A micro servo needs its underside closed, its board held up and its lead gripped. x runs from the case middle away from the lead, z from the underside of the servo; mm.

- Meets the middle case at z 5.3. That case is 20.9 x 10.3 inside, and the servo passes a 23.3 x 12.7 opening.
- Board underside at z 7.2, x -10.2 to 2.0, 9.9 wide. Two sensor feet press on it at x -5.3, y ±4.3, with 50 N in all when an arm is pushed on.
- Motor at x 6.3: 10 across in y, 8 over its flats in x, rear at z 2.5, with a 3.6 diameter boss down to z 1.6. It must not back out.
- Four screws, 1 x 20 with heads 1.8 x 0.5, at x ±9.7, y ±4.4. Their thread is cut above z 17.6, in holes that end at z 21.4. Heads may not stand out.
- Flat lead of three 1.25 cores leaves at the -x end, top at z 5.3, and gets tugged.
- Dry use; 1,000,000 a year.

Most of the work here is reaching up to other parts, so the cover is an ABS moulding with a 1.1 mm floor and six ribs that grow out of its walls. The ribs end in guides that enter the middle case with 0.05 mm of play. Four of them go on to z 7.2 as posts under the board. Two of these stand in line with the sensor's feet, so the 50 N runs straight down to the floor instead of bending the board.

A low post under the motor's rear boss stops 0.15 mm short of it: the motor cannot leave its seat, yet the cover still closes.

The lead's notch is 3.9 mm wide but only 1.05 mm high, so it squeezes the cores by a sixth and takes the tug. Screw heads sit on seats at z 0.7, which leaves them 0.2 mm below the surface. The room, ribs and notch draw toward the seam and the head seats toward the underside, so a two-plate mould does.

The part in build123d (millimetres):

```python
"""Bottom cover. Built from the seam, z = 0, toward the floor."""

import math
from build123d import *

CASE_L = 22.8
CASE_W = 12.2
WALL, FLOOR, DECK_T = 1.05, 1.1, 1.3
PROUD = 0.1  # the middle case stands so far out at the lower seam, and leaves the motor 0.07 a side at the narrow end of its draft
CORNER_R = 0.6
BOTTOM_EDGE_R = 0.5
INSIDE_R = 0.2
DRAFT = 0.5
LOWER_SEAM = 5.3
UPPER_SEAM = 15.8
DECK_Z = UPPER_SEAM - DECK_T
ROOM_L, ROOM_W = CASE_L - 2 * WALL, CASE_W - 2 * WALL
NOTCH_W, NOTCH_H = 3.9, 1.05  # lower than the lead is thick, so that it grips
RIB_T, GUIDE_H, LAP_PLAY = 1.15, 0.9, 0.05
HEAD_SEAT_D = 1.9
HEAD_SEAT_Z = 0.7
SCREW_INSET = 1.7
SCREW_HOLE_D = 1.1
SCREW_X, SCREW_Y = CASE_L / 2 - SCREW_INSET, CASE_W / 2 - SCREW_INSET
SCREW_SPOTS = [(sx * SCREW_X, sy * SCREW_Y) for sx in (-1, 1) for sy in (-1, 1)]
COLUMN_R = 1.55
COLUMN_BLEND_R = 0.25
ROOM_R = 0.5
CHANNEL_W = 1.3
CHANNEL_L = 0.8
STAGE_1 = (0.2, 9, 47, 2.34, 9.64)
STAGE_4 = (0.3, 9, 31, 3.53, 9.63)
OUTPUT_X = -5.3
PIN_X = OUTPUT_X + STAGE_4[0] * (STAGE_4[1] + STAGE_4[2]) / 2
MOTOR_X = PIN_X + STAGE_1[0] * (STAGE_1[1] + STAGE_1[2]) / 2
BREAK = 0.1
MOTOR_FLATS = 8.0
MOTOR_L = 12.0
MOTOR_BOSS_H = 0.9
MOTOR_REST_D = 2.4
REST_GAP = 0.15
PARTITION_X = MOTOR_X - MOTOR_FLATS / 2 - RIB_T / 2 - LAP_PLAY
POT_FOOT_L = 1.5
BOARD_Z = 7.2
GUIDE_Y = 2.85
UP = (Align.CENTER, Align.CENTER, Align.MIN)
DOWN = (Align.CENTER, Align.CENTER, Align.MAX)


def outline(z, length=CASE_L, radius=CORNER_R, proud=0):
    with BuildSketch(Plane.XY.offset(z), mode=Mode.PRIVATE) as plan:
        RectangleRounded(length + 2 * proud, CASE_W + 2 * proud, radius)
    return plan.sketch


def room_between_columns(z, lead_end, motor_end):
    """The inside of a cover, with a screw column of the given radius in each corner at the lead's end and at the motor's."""
    with BuildSketch(Plane.XY.offset(z), mode=Mode.PRIVATE) as plan:
        Rectangle(ROOM_L, ROOM_W)
        for x, y in SCREW_SPOTS:
            radius = motor_end if x > 0 else lead_end
            with Locations((x + math.copysign(radius, x), y + math.copysign(radius, y))):
                RectangleRounded(4 * radius, 4 * radius, radius, mode=Mode.SUBTRACT)
        fillet([v for v in plan.vertices() if abs(v.X) > ROOM_L / 2 - 0.01 or abs(v.Y) > ROOM_W / 2 - 0.01], COLUMN_BLEND_R)
    return plan.sketch


def motor_bay(z, start_x, proud):
    """The inside of the case from start_x on; its far end follows the motor's can."""
    width = ROOM_W + 2 * proud
    with BuildSketch(Plane.XY.offset(z), mode=Mode.PRIVATE) as plan:
        with Locations((MOTOR_X, 0)):
            Rectangle(MOTOR_X - start_x, width, align=(Align.MAX, Align.CENTER))
            Circle(width / 2)
        RectangleRounded(ROOM_L + 2 * proud, width, ROOM_R, mode=Mode.INTERSECT)
    return plan.sketch


def screw_channel(z, side):
    """The motor leaves no room for a closed column: there the screw runs in a channel whose open side the can shuts."""
    inward = math.degrees(math.atan2(-side * SCREW_Y, MOTOR_X - SCREW_X))
    with BuildSketch(Plane.XY.offset(z), mode=Mode.PRIVATE) as plan:
        with Locations(Location((SCREW_X, side * SCREW_Y, 0), inward) * Location((CHANNEL_L / 2, 0, 0))):
            SlotCenterToCenter(CHANNEL_L, CHANNEL_W)
    return plan.sketch


def rib(x, y, z, length, width):
    with BuildSketch(Plane.XY.offset(z), mode=Mode.PRIVATE) as plan:
        with Locations((x, y)):
            Rectangle(length, width)
    return plan.sketch


def drafted(plan, height):
    """A plan raised (or sunk) along Z, narrowing by the mould's draft."""
    with BuildPart(mode=Mode.PRIVATE) as block:
        extrude(plan, height, dir=(0, 0, 1))
        sides = [f for f in block.faces() if abs(f.normal_at().Z) < 0.5]
        draft(sides, Plane.XY.offset(plan.vertices()[0].Z), math.copysign(DRAFT, height))
    return block.part


def blended(plan, height, radius=INSIDE_R):
    """A drafted block or room with a blend all round its far end."""
    with BuildPart(mode=Mode.PRIVATE) as block:
        add(drafted(plan, height))
        fillet(block.edges().group_by(Axis.Z)[-1], radius)
    return block.part


depth, to_board = LOWER_SEAM - FLOOR, BOARD_Z - LOWER_SEAM
inset = WALL / 2 + LAP_PLAY - PROUD
with BuildPart() as cover:
    add(drafted(outline(0), LOWER_SEAM))
    fillet(cover.edges().group_by(Axis.Z)[-1], BOTTOM_EDGE_R)
    add(blended(room_between_columns(0, COLUMN_R, COLUMN_R), depth), mode=Mode.SUBTRACT)
    # Beside the motor the walls are relieved and the columns cut back, down to a pad over the screw's head.
    add(drafted(motor_bay(0, MOTOR_X - MOTOR_FLATS / 2, PROUD / 2), depth - HEAD_SEAT_Z), mode=Mode.SUBTRACT)
    # Six ribs end in guides that enter the middle case. Four of them are posts under the board;
    # the two long ones stand in line with the potentiometer's feet and take the push on the shaft
    for side in (-1, 1):
        add(drafted(screw_channel(0, side), depth - HEAD_SEAT_Z), mode=Mode.SUBTRACT)
        add(drafted(rib((RIB_T - ROOM_L - WALL / 2) / 2, side * GUIDE_Y, depth, RIB_T + WALL / 2, RIB_T), -depth))
        guides = [(inset - ROOM_L / 2, GUIDE_Y, WALL, GUIDE_H)]
        for x, length in ((OUTPUT_X, POT_FOOT_L), (PARTITION_X - RIB_T / 2, WALL)):
            add(drafted(rib(x, side * (ROOM_W - RIB_T + WALL / 2) / 2, depth, length + 2 * LAP_PLAY, RIB_T + WALL / 2), -depth))
            guides.append((x, ROOM_W / 2 - inset, length, to_board))
        for x, y, length, height in guides:
            with Locations((x, side * y, 0)):
                Box(length, WALL, height, align=DOWN)
            chamfer(cover.edges(Select.LAST).group_by(Axis.Z)[0], BREAK)
    # Notch that squeezes the lead by a sixth, as its strain relief.
    with Locations((-CASE_L / 2, 0, 0)):
        Box(4 * WALL, NOTCH_W, NOTCH_H, align=UP, mode=Mode.SUBTRACT)
    # Post that keeps the motor from backing out of the deck
    with Locations((MOTOR_X, 0, depth)):
        Cylinder(MOTOR_REST_D / 2, DECK_Z - MOTOR_L - MOTOR_BOSS_H - REST_GAP - FLOOR, align=DOWN)
    with Locations([(x, y, LOWER_SEAM) for x, y in SCREW_SPOTS]):
        CounterBoreHole(SCREW_HOLE_D / 2, HEAD_SEAT_D / 2, HEAD_SEAT_Z, LOWER_SEAM)

result = cover.part
```
